This is the lower half of a folding drone's rear arm: it holds motor and lower rotor bearing, and the 142 g drone lands on it. From the rotor axis at floor level, the 6 x 2.5 mm bearing starts 16.2 mm up; the 8.5 x 20 mm motor stands 8.55 mm inboard with its face at 22 mm, a 2 mm wide lead boss below and about 1 W of heat; the 6.2 mm hinge post is 77.5 mm inboard and 2.5 mm aside, where nothing may hang below 13.6 mm. A detent ring 3.3 mm high lies round the post from 15.2 mm up, and the body's stop meets the open arm's other side about 74 mm inboard. The upper half meets it at 17.1 mm near the hinge, rising from 55 to 14 mm inboard to 22.5 mm, and brings 3 mm bosses with 1.1 mm holes, 15.9, 19 and 20.9 mm up, at 69.3 (0.6 aside) and 33 mm inboard and 9.5 mm outboard; two 0.8 mm leads run to the hinge, and 100,000 are needed yearly.

One ABS moulding can be beam, motor mount, bearing seat and foot together, with walls of about 1 mm.

The motor stands in a tube that reaches the floor, so the tube is also the landing foot. Its bore is drafted, so four crush ribs grip the can with 0.04 mm of interference each, nearly up to its front face, where the gear force acts. A groove 2.1 mm wide under the motor keys the lead boss and lets the leads out. Two windows, 5.4 mm wide and open up to 14 mm, let air reach the can.

The bearing presses into a 5.96 mm seat with a lip below. At the hinge the bore is 6.4 mm, 0.1 mm clear a side, and the floor round it is 1.4 mm thick because landings load this eye. Three slotted ribs hold the leads clear of the seam. Small screws enter from below through 0.9 mm webs into the upper half's bosses.

The model, in FreeCAD:

```python
"""Rear cover A."""

import math

import FreeCAD as App
import Part
from FreeCAD import Vector

THIN = 1.0  # walls
DRAFT = 0.6  # degrees on ribs and bosses
PLAY = 0.2  # between mouldings that move on each other
TIGHT = 0.04  # interference of a press fit in plastic, on the diameter; twice on crush ribs
SMALL = dict(clear=1.6, pocket=3.0, boss=3.0)  # the screws that join the arm's halves
HINGE = (-77.5, -2.5)
KNUCKLE_R = 6.1
POST_D = 6.2
ROOT_Z, ROOT_HALF, ROOT_WIDE = 17.1, 3.4, 5.5  # seam level, half height and half width at the root
POD_Z = 22.5
RISE_FROM, RISE_TO = -55, -14  # the arm climbs between these
HEEL_X = -75
HEEL_PAD = [(-78, 2.8), (-70, 4.7), (-74.8, 4.7)]  # thickens the wall behind the rear arms' open stop
ROOT_FLARE = [(-75.6, -8.2), (-72.5, -6.8), (-69.5, -5.75)]
BOWL_ROWS = [(POD_Z, 13.1, 9.85, 5.3, -13.9), (19.6, 12.5, 9.2, 4.4, -13), (16.9, 11, 7.3, 3, -11.5), (15, 8.6, 4.7, 2.4, -10)]  # level, tip, half width, neck, inner end
BOWL_ROOM = [(POD_Z + 0.2, 12.1, 8.85, 4.3, -13.6), (19.8, 11.45, 8.2, 3.2, -12), (17.5, 10.1, 6.5, 2, -10.5), (16, 8.2, 4.3, 1.6, -9)]
ARM_SCREWS = [((-69.3, -0.6), 15), ((-33, 0), 18.1), ((9.5, 0), 20)]  # place, level of the head's seat
ARM_WEB = 0.9
RING_Z = 15.2  # the leads pass over the detent ring
MODULE = 0.3
PINION_TEETH = 10
GEAR_TEETH = 47
MOTOR_X = -MODULE * (PINION_TEETH + GEAR_TEETH) / 2
MOTOR_D = 8.5
MOTOR_L = 20
MOTOR_Z, GRIP_ANGLE = 22, 40  # its front face; four ribs grip it up to there, so far off the line of centres
WINDOW_HALF, WINDOW_Z = 2.7, 14  # cooling windows in its tube
BEARING_D, BEARING_WIDE, RING_D = 6, 2.5, 3.8  # MR63ZZ
LOWER_BEARING_Z = 16.2
LEAD_D = 0.8
DUCT_HALF, RISER_X = 1.05, MOTOR_X - MOTOR_D / 2 - 1.9  # the leads' groove under the motor, which keys it, and their way up beside it
LEAD_HOLDERS, LEAD_Y, LEAD_DROP = (-27, -43, -58), 3.3, 1.3  # slotted ribs in the cover keep the leads so far under the seam


def flipped(points):
    return [(-p[0], *p[1:]) for p in reversed(points)]


def oblong(x0, x1, y0, y1, radius=0):
    return [(x0, y0, radius), (x1, y0, radius), (x1, y1, radius), (x0, y1, radius)]


def polar(radius, angle, centre=(0, 0)):
    return centre[0] + radius * math.cos(math.radians(angle)), centre[1] + radius * math.sin(math.radians(angle))


def lean(height, angle=DRAFT):
    return abs(height) * math.tan(math.radians(angle))


def corners(points):
    """Each corner with the directions in which the outline reaches and leaves it."""
    flat = [Vector(p[0], p[1], 0) for p in points]
    for k, p in enumerate(points):
        come = (flat[k] - flat[k - 1]).normalize()
        go = (flat[(k + 1) % len(flat)] - flat[k]).normalize()
        yield flat[k], come, go, p[2] if len(p) > 2 else 0


def inset(points, by):
    """An anticlockwise outline moved inward."""
    moved = []
    for at, come, go, radius in corners(points):
        to = at + Vector(-come.y - go.y, come.x + go.x, 0) * (by / (1 + come.dot(go)))
        moved.append((to.x, to.y, radius and max(radius - math.copysign(1, come.cross(go).z) * by, 0.3)))
    return moved


def plan(points, z=0):
    """The wire of an outline with rounded corners, at a level."""
    arcs = []
    for at, come, go, radius in corners(points):
        at = at + Vector(0, 0, z)
        half = come.getAngle(go) / 2
        run = radius * math.tan(half)
        middle = radius and at + (go - come).normalize() * (radius / math.cos(half) - radius)
        arcs.append((at - come * run, middle, at + go * run, radius))
    edges = []
    for (start, middle, end, radius), following in zip(arcs, arcs[1:] + arcs[:1]):
        if radius:
            edges.append(Part.Arc(start, middle, end).toShape())
        edges.append(Part.LineSegment(end, following[0]).toShape())
    return Part.Wire(edges)


def drafted(points, *levels):
    """An outline raised through levels (z, inset)."""
    return Part.makeLoft([plan(inset(points, by), z) for z, by in levels], True, True)


def rib(points, root, tip):
    """A rib or pocket with the usual draft, which has its size at the tip."""
    return drafted(points, (root, -lean(tip - root)), (tip, 0))


def rounds(place, *steps):
    """A round boss or hole through steps (level, diameter)."""
    points = [Vector(0, 0, steps[0][0])]
    points += [Vector(d / 2, 0, z) for z, d in steps]
    points += [Vector(0, 0, steps[-1][0]), points[0]]
    solid = Part.Face(Part.makePolygon(points)).revolve(Vector(0, 0, 0), Vector(0, 0, 1), 360)
    return solid.translated(Vector(place[0], place[1], 0))


def boss(place, d, root, tip):
    return rounds(place, (root, d + 2 * lean(tip - root)), (tip, d))


def head_seat(place, screw, outside, seat, through):
    """Counterbore from below, with its clearance hole."""
    return rounds(place, (outside, screw["pocket"] + 2 * lean(seat - outside)), (seat, screw["pocket"]), (seat, screw["clear"]), (through, screw["clear"]))


def seam(x):
    """Level of the seam between an arm and its cover."""
    return ROOT_Z + (POD_Z - ROOT_Z) * min(max((x - RISE_FROM) / (RISE_TO - RISE_FROM), 0), 1)


def beam(rows, past=0):
    """Lower half of the arm's beam, from the seam to the level that each row gives."""
    sections = []
    for x, half, side, low_half, low in rows:
        right = [(half, seam(x) + past), (half - lean(side, 1.5), seam(x) - side), (low_half, low)]
        sections.append([Vector(x, y, z) for y, z in right + flipped(right)])
    faces = [Part.Face(Part.makePolygon(s + s[:1])) for s in (sections[0], sections[-1])]
    for a, b in zip(sections, sections[1:]):
        for k in range(len(a)):
            faces.append(Part.Face(Part.makePolygon([a[k - 1], a[k], b[k], b[k - 1], a[k - 1]])))
    return Part.Solid(Part.Shell(faces))


def pod(rows):
    """Half of the egg-shaped pod, through level sections."""
    sections = []
    for z, tip, half, neck, end in rows:
        right = [(end, neck), (0.58 * end, neck + 0.5 * (half - neck)), (0.15 * end, neck + 0.95 * (half - neck)), (0.38 * tip, 0.935 * half), (0.73 * tip, 0.755 * half), (0.92 * tip, 0.46 * half)]
        points = [Vector(x, -y, z) for x, y in right] + [Vector(tip, 0, z)] + [Vector(x, y, z) for x, y in reversed(right)]
        steps = [0.0, 6.0, 12.0, 19.0, 24.0, 28.0, 33.0, 38.0, 42.0, 47.0, 54.0, 60.0, 66.0]
        curve = Part.BSplineCurve()
        curve.interpolate(Points=points, Parameters=steps)
        sections.append(Part.Wire([curve.toShape(), Part.LineSegment(points[-1], points[0]).toShape()]))
    return Part.makeLoft(sections, True, False, False, 8)


def knuckle(depth):
    """Lower half of the root round the hinge, depth under its outside."""
    start, end = ROOT_Z + 0.2 * bool(depth), ROOT_Z - (ROOT_HALF - depth)
    slope = lean(end - start, 1.5)
    outline = [(-80, -4), *ROOT_FLARE, (-66, -5.2), (-66, 4.6), (HEEL_X + 0.3, 5.35), (-80.4, 2.7)]
    return [
        rounds(HINGE, (start, 2 * (KNUCKLE_R - depth)), (end, 2 * (KNUCKLE_R - depth - slope))),
        drafted(outline, (start, depth), (end, depth + slope)),
    ]


def bearing_seat(z):
    """Seat of one ball bearing, with a lead-in at z, a shoulder for the outer ring and a hole beyond."""
    floor = z - BEARING_WIDE
    return rounds((0, 0), (z, BEARING_D + 0.4), (z - 0.3, BEARING_D - TIGHT), (floor, BEARING_D - TIGHT), (floor, RING_D + 1), (floor - 1.3, RING_D + 1))


def hinge_bore():
    """A lead-in and a straight bore."""
    return rounds(HINGE, (ROOT_Z - ROOT_HALF, POST_D + 0.7), (ROOT_Z - ROOT_HALF + 0.25, POST_D + PLAY), (ROOT_Z + 1, POST_D + PLAY))


def cover_rows(depth, first, last):
    return [(x, half - depth, 2.1 - 0.4 * depth, half - 1.3 - 0.4 * depth, seam(x) - ROOT_HALF + depth) for x, half in ((first, ROOT_WIDE), (RISE_FROM, ROOT_WIDE), (RISE_TO, 5.7), (last, 5.7))]


def cover_room():
    """All that is hollow in an arm cover, down to the foot of the motor tube."""
    rear = MOTOR_Z - MOTOR_L
    return beam(cover_rows(THIN, HEEL_X + THIN, -7), past=0.3).multiFuse([
        *knuckle(THIN),
        pod(BOWL_ROOM),
        rounds((MOTOR_X, 0), (rear, MOTOR_D + 0.06), (POD_Z, MOTOR_D + 0.06 + 2 * lean(MOTOR_L))),
        rib(oblong(RISER_X - LEAD_D / 2 - 0.05, MOTOR_X + 1.3, -DUCT_HALF, DUCT_HALF), POD_Z, THIN),
    ]).removeSplitter()


def motor_windows():
    """Slots up both sides of the tube, through which the rotor's wash cools the motor."""
    return [rib(oblong(MOTOR_X - WINDOW_HALF, MOTOR_X + WINDOW_HALF, y, y + 4.2), -1, WINDOW_Z) for y in (2.8, -7)]


def cover_skin():
    return beam(cover_rows(0, HEEL_X, -6)).multiFuse([
        *knuckle(0),
        pod(BOWL_ROWS),
        rounds((MOTOR_X, 0), (POD_Z - 2, MOTOR_D + 2 + 2 * lean(MOTOR_L)), (0.6, MOTOR_D + 2), (0, MOTOR_D + 1)),  # motor tube; the rear ones are feet
        rib(oblong(RISER_X - LEAD_D / 2 - 1.05, MOTOR_X, -DUCT_HALF - THIN, DUCT_HALF + THIN, 0.8), POD_Z - 2.8, 0),
    ]).removeSplitter()


def arm_cover():
    """Lower half of an arm with the motor's tube."""
    top = MOTOR_Z - 0.1
    inside = []

    # these carry the crush ribs up to the motor's front face, next to the mesh
    motor = rounds((MOTOR_X, 0), (0, MOTOR_D + 0.06), (top - 0.4, MOTOR_D + 0.1 + 2 * lean(MOTOR_L)), (top, MOTOR_D + 0.9))
    for x in (MOTOR_X - 3.6, MOTOR_X + 3.6):
        for y in (2.3, -9.3):
            inside.append(rib(oblong(x - 0.55, x + 0.55, y, y + 7), THIN, top).cut(motor))

    for x in LEAD_HOLDERS:
        holder = rib(oblong(x - 0.5, x + 0.5, LEAD_Y - LEAD_D - 1.1, ROOT_WIDE), seam(x) - ROOT_HALF, seam(x) - 0.15)
        slot = drafted(oblong(x - 2, x + 2, LEAD_Y - LEAD_D, LEAD_Y + LEAD_D), (seam(x) - LEAD_DROP - 0.55, 0.03), (seam(x) - 0.5, 0.02), (seam(x) - 0.1, -0.3))
        inside.append(holder.cut(slot))

    for k, (place, seat) in enumerate(ARM_SCREWS):
        inside.append(boss(place, SMALL["pocket"] + 1.9, seat - 4, seat + ARM_WEB + 0.7 * bool(k)))
    inside.append(boss((0, 0), BEARING_D + 2 * THIN, 15.2, LOWER_BEARING_Z + BEARING_WIDE))
    inside.append(drafted(oblong(HINGE[0] - KNUCKLE_R, ARM_SCREWS[0][0][0], -9, 6), (ROOT_Z - ROOT_HALF, 0), (RING_Z - 0.1, 0)))  # thicker floor round the hinge's eye
    inside.append(rib(HEEL_PAD, ROOT_Z - ROOT_HALF, ROOT_Z))

    cover = cover_skin().cut(cover_room().cut(inside))
    place, seat = ARM_SCREWS[1]
    rim = boss(place, SMALL["pocket"] + 1.9, seat + ARM_WEB, seat + ARM_WEB + 0.7)  # stands a little over the sloping seam
    grips = [polar(MOTOR_D / 2 - TIGHT + 0.45, turn + side * GRIP_ANGLE, (MOTOR_X, 0)) for turn in (0, 180) for side in (1, -1)]
    cover = cover.multiFuse([rim] + [rounds(grip, (1.5, 0.9), (top - 0.9, 0.9), (top - 0.4, 0.4)) for grip in grips])  # crush ribs
    cover = cover.removeSplitter()
    cover = cover.cut([*motor_windows(), hinge_bore(), bearing_seat(LOWER_BEARING_Z + BEARING_WIDE)])
    for k, (place, seat) in enumerate(ARM_SCREWS):
        cover = cover.cut(head_seat(place, SMALL, seat - 6, seat, seat + ARM_WEB))
        if k:  # the arm's bosses pilot in these
            cover = cover.cut(rounds(place, (seat + ARM_WEB, SMALL["boss"] + 0.1), (seat + ARM_WEB + 0.7, SMALL["boss"] + 0.3)))
    return cover.removeSplitter()


result = arm_cover()
Part.show(result)
```
